The iron of a soldering robot hangs from a vertical shaft and floats upward when its tip lands. Design the piece between shaft and float. 300 a year. Origin: the shaft's axis at its lower end; "ahead" is toward the tip.
- Shaft 16 mm, with a 4 mm cross pin 9 mm up, 28 mm long, from left to right. No play in use, removable.
- A vertical miniature rail, 9 × 50 mm, two M3 screws 20 mm apart. Its back is 34 mm ahead, its middle 21 mm below the origin.
- The float is 28 mm wide and reaches from 44 to 58 mm ahead. Its top rests 3 mm up; it must be stopped after rising 5 mm.
- A 4 mm guide pin stands 49 mm ahead. Its 8 mm head rests 18 mm up and carries the float. A 6 mm spring round it ends 14 mm up.
- If the tip is blocked, it pushes up with 150 N, 82 mm ahead.

Three things meet here: a grip on the shaft, a straight seat for the rail and a stop for the float. In one piece they stay square to each other, so I mill it from 6061 plate, bore it from above and below, and slit it last.

The hub is 18 mm high and 28 mm wide, which leaves 6 mm beside the 16.02 mm bore. A 1.5 mm slit at the rear and one M4 screw close it on the shaft. The reamed cross hole takes the pin, which sets angle and height again after removal.

The leg for the rail is 10 mm thick. A blocked tip bends it with 150 N × (82 - 51) = 4.7 N m; a section 28 × 10 mm has 417 mm³ at the rail's threads, so 11 MPa.

From the hub a lug reaches out over the float, its underside 8 mm up, which gives the 5 mm of travel. It has a 4.2 mm hole for the guide pin, and a 6.5 mm pocket from below that seats the spring.

The model, in CadQuery:

```python
"""Shaft clamp."""

import cadquery as cq


def both(v):
    return (-v, v)


CLEAR = {2: 2.4, 2.5: 2.9, 3: 3.4, 4: 4.5, 5: 5.5, 6: 6.6, 8: 9}
COUNTERBORE = {3: 6, 4: 8, 5: 10, 6: 11}
LEAD_IN = 0.4
SLIP = 0.03
MINI_RAIL_HOLES = both(10)
SHAFT_D = 16
SHAFT_PIN_Z = 9
CLAMP_W, CLAMP_H, CLAMP_REAR, CLAMP_LEG, CLAMP_LOW, CLAMP_LUG, CLAMP_SCREW, SLIT = 28, 18, 20, (-34, -24), -48, 8, (14, 9), 1.5
FLOAT_Z = -21
FLOAT_FRONT = -58
FLOAT_PIN_Y = -49
FLOAT_SPRING = (-1, 14)


front, back = CLAMP_LEG
top = cq.Workplane("XY", origin=(0, 0, CLAMP_H))
side = cq.Workplane("YZ", origin=(CLAMP_W / 2, 0, 0))
bore_d = SHAFT_D + 0.02
pin_d = 4 + SLIP

clamp = (
    cq.Workplane("YZ")
    .polyline([(CLAMP_REAR, 0), (CLAMP_REAR, CLAMP_H), (FLOAT_FRONT, CLAMP_H), (FLOAT_FRONT, CLAMP_LUG), (front, CLAMP_LUG), (front, CLAMP_LOW), (back, CLAMP_LOW), (back, 0)])
    .close()
    .extrude(CLAMP_W / 2, both=True)
)
clamp = clamp.edges(cq.selectors.NearestToPointSelector((0, front, CLAMP_LUG))).fillet(3.2)
clamp = clamp.edges(cq.selectors.NearestToPointSelector((0, back, 0))).fillet(5.5)

clamp = (
    clamp
    .copyWorkplane(top)
    .pushPoints([(0, 0)])
    .cskHole(bore_d, bore_d + 2 * LEAD_IN, 90, depth=CLAMP_H)
    # a cross pin sets its angle and height on the shaft
    .copyWorkplane(side)
    .pushPoints([(0, SHAFT_PIN_Z)])
    .cskHole(pin_d, pin_d + 2 * LEAD_IN, 90, depth=CLAMP_W)
    # clamp screw: tapped in one half, counterbored in the other
    .copyWorkplane(cq.Workplane("YZ"))
    .pushPoints([CLAMP_SCREW])
    .hole(4, CLAMP_W / 2)
    .copyWorkplane(side)
    .pushPoints([CLAMP_SCREW])
    .cboreHole(CLEAR[4], COUNTERBORE[4], 4.5, depth=CLAMP_W / 2)
    .cut(cq.Workplane("XY").box(SLIT, CLAMP_REAR, CLAMP_H, centered=(True, False, False)))
    # float pin, with its spring pocket from below
    .copyWorkplane(top)
    .pushPoints([(0, FLOAT_PIN_Y)])
    .hole(4.2, CLAMP_H - CLAMP_LUG)
    .copyWorkplane(cq.Workplane("XY", origin=(0, 0, FLOAT_SPRING[1])))
    .pushPoints([(0, FLOAT_PIN_Y)])
    .hole(6.5, FLOAT_SPRING[1] - CLAMP_LUG)
    # rail screws
    .copyWorkplane(cq.Workplane("XZ", origin=(0, front, 0)))
    .pushPoints([(0, FLOAT_Z + z) for z in MINI_RAIL_HOLES])
    .hole(3, back - front)
)

result = clamp
```
